In a robot's gripper, an M10 x 1.5 steel screw has to move two cranks at once, over 36 mm of travel and with up to 3,500 N, by one nut. Measured from the screw's axis, the cranks pivot 38 mm to either side; their 6.35 mm pins, at 24 mm radius, wander between 14 and 22 mm from the axis and reach down to 1 mm above it, the cranks sweep 9 mm above it, and a flat floor for sliding lies 8.05 mm below, cut away within 20 mm of the middle. It moves at 4 mm/s in grease, must not turn with the screw, and 40 are needed a year.

The pins move sideways as the cranks swing, so each needs a slot across the screw. The nut is a block, 22 x 54 x 16 mm, with a slot open at each end, 8.55 mm wide and lined to 6.45 mm. The liners begin 9.3 mm from the axis, 1.5 mm clear of the pins at their innermost. The slots behind them begin at 8.2 mm, with 3.2 mm of metal left beside the thread.

Each pin carries 1,750 N at peak over 7 mm of depth. The pin is round and the slot's flank flat, so they meet along a line, where the pressure on bare bronze would peak at about 1,400 MPa. The slot's flanks are 6.7 mm thick and see 1,750 × 9.6 / 121 = about 140 MPa.

Phosphor bronze runs well on steel and bears the bending, but under a line it yields from about 600 MPa: the pins would dent bare slots. So each slot has a U-shaped liner of 1 mm spring steel, bent soft, hardened to 50 HRC and bonded in with 0.05 mm of adhesive on each side. Steel gives less than bronze, so the peak on the liner is about 1,700 MPa, but it yields only from about 2,500. The liner is 15 mm high and flush with the block's top, which keeps it off the floor. The block's 22 mm of thread has about 340 mm² of flank, which gives 10 MPa at peak.

At 54 mm wide, the block rests on 7 mm of floor on each side. With 0.05 mm beneath, that floor stops it from turning either way. It is milled from bar.

CAD program (CadQuery, mm):

```python
"""Gripper nut."""

import cadquery as cq

DOWEL_D = 6.35
NUT_HALF, LEAD_SCREW_D = (11, 27, 8), 10
LINER_T, BOND = 1, 0.1  # the slots' hardened steel liners, which are not drawn, and the gap for their adhesive

x, y, z = NUT_HALF
slot_r = DOWEL_D / 2 + 0.05 + LINER_T + BOND / 2
slot_start, slot_end = 12.5, y + 5
slot_middle = (slot_start + slot_end) / 2

slots = (
    cq.Workplane("XY")
    .pushPoints([(0, slot_middle), (0, -slot_middle)])
    .slot2D(slot_end - slot_start + 2 * slot_r, 2 * slot_r, 90)
    .extrude(z, both=True)
)
bore = cq.Workplane("YZ").circle(LEAD_SCREW_D / 2).extrude(x, both=True)

nut = (
    cq.Workplane("XY")
    .box(2 * x, 2 * y, 2 * z)
    .edges("|Z")
    .fillet(2)
    .cut(slots)
    .cut(bore)
)

result = nut
```
